The upper pipe guide is a flat bar 63.5 mm wide that moves up and down over the pipe. Users sometimes want an extra small ball unit out toward its ends, so we supply a spare seat on each side: two per machine, 120 a year.

The seat hangs under the bar, centred 172 mm from the bar's middle. There the bar has two M6 threads, 14 mm either side of the seat's centre along its length. The bar is solid between them.

The ball unit has a round base 16 mm across and an M8 stud 4.5 mm long. It must screw in from below, centred between the two screws, and take a light push of about 100 N. The seat meets dust and spatter and is often left empty.

The bar is solid behind the seat, so the stud can't pass through. The pad itself must hold the thread. At 4.76 mm it just covers the 4.5 mm stud and gives M8 nearly four turns. The ball's push goes through the pad into the bar, so the thread only keeps the unit in place.

Two 6.6 mm holes, 28 mm apart, take the fixing screws. Their 10 mm heads leave 18 mm between them, enough for the 16 mm base.

The outline is 48 x 40 mm with 3 mm corners, well inside the bar's width. It is laser cut from S235 and tapped once. Zinc plating protects the open thread, which paint would clog.

The model, in FreeCAD:

```python
"""Outer pad. A spare seat for a ball unit."""

import FreeCAD as App
import Part
from FreeCAD import Vector

Z = Vector(0, 0, 1)
PL5 = 4.76
CLEAR = {3: 3.4, 4: 4.5, 5: 5.5, 6: 6.6, 8: 9, 10: 11, 12: 13.5}
OUTER_PAD_HOLES = (-14, 14)


def holes(d, points, way, depth):
    return [Part.makeCylinder(d / 2, depth, Vector(*p), way) for p in points]


def bore(d, z0, z1):
    return Part.makeCylinder(d / 2, z1 - z0, Vector(0, 0, z0))


def plate(xs, ys, z0, z1, radius=3):
    """A level plate with round corners."""
    box = Part.makeBox(xs, ys, z1 - z0, Vector(-xs / 2, -ys / 2, z0))
    corners = [e for e in box.Edges if e.BoundBox.ZLength > (z1 - z0) / 2]
    return box.makeFillet(radius, corners)


pad = plate(48, 40, 0, PL5)
pad = pad.cut(bore(8, 0, PL5))
pad = pad.cut(holes(CLEAR[6], [(x, 0, 0) for x in OUTER_PAD_HOLES], Z, PL5))

result = pad
Part.show(result)
```
